Four spacers hold a motor plate 23.5 mm above the base of a laboratory pump, leaving room for a belt drive between the two. Each takes an M4 screw at either end: the one from below reaches 6.1 mm into it, the one from above 6 mm. They stand in pairs 11.5 mm apart, and a turning pulley passes 7.8 mm from the nearest post axis. Together they carry a 0.5 kg motor that overhangs them by about 40 mm and its torque of up to 0.83 N m. The belt draws the motor and the driven screw together with up to 87 N. It runs 11 mm below the screw's bearing in the plate, so it also tilts the plate on the posts. That makes 1,600 a year.

The loads are small: the motor's overhang is 5 N × 40 mm = 0.2 N m, and the belt adds 87 N × 11 mm = 1 N m the same way. Over the 11.5 mm between the posts of a pair, 1.2 N m makes 104 N, or 52 N a post, while each M4 screw clamps with over 1000 N. Length and square ends matter more, because they set the plate's height and level. A piece turned from 6061-T6 bar gives both.

The diameter is 9 mm. That leaves 2.5 mm of wall round the M4 thread, 2.5 mm between neighbouring posts and 3.3 mm to the pulley.

Both ends have 8 mm of thread, more than either screw uses, so the screws clamp before they bottom. With drill run-out and point each hole is about 10 mm deep, which leaves 3.5 mm solid in the middle. Both ends are alike, so a post can't be fitted upside down.

CAD program (FreeCAD, mm):

```python
"""Post."""

import math
import FreeCAD as App
import Part
from FreeCAD import Vector

LEAD_IN = 0.3
THREAD_PITCH = {2: 0.4, 2.5: 0.45, 3: 0.5, 4: 0.7}
DRILL_ANGLE = 140
POST_D, POST_H, POST_THREAD = 9, 23.5, 8

DOWN = Vector(0, 0, -1)


def point_length(d):
    return d / 2 / math.tan(math.radians(DRILL_ANGLE / 2))


def tap_drill(d):
    return round(d - THREAD_PITCH[d], 2)


def drill_depth(d, thread):
    """Full-diameter depth of the drilled hole under a blind thread."""
    return round(thread + 2 * THREAD_PITCH[d], 1)


def tapped(d, thread):
    """A blind tapped hole down from the origin, with a drill point."""
    drill, depth = tap_drill(d), drill_depth(d, thread)
    return Part.makeCylinder(d / 2, thread, Vector(0, 0, 0), DOWN).multiFuse([
        Part.makeCylinder(drill / 2, depth, Vector(0, 0, 0), DOWN),
        Part.makeCone(drill / 2, 0, point_length(drill), Vector(0, 0, -depth), DOWN),
    ]).removeSplitter()


post = Part.makeCylinder(POST_D / 2, POST_H)
post = post.makeChamfer(LEAD_IN, [e for e in post.Edges if isinstance(e.Curve, Part.Circle)])

hole = tapped(4, POST_THREAD)
post = post.cut(hole.rotated(Vector(0, 0, 0), Vector(1, 0, 0), 180))
post = post.cut(hole.translated(Vector(0, 0, POST_H)))

result = post.removeSplitter()
Part.show(result)
```
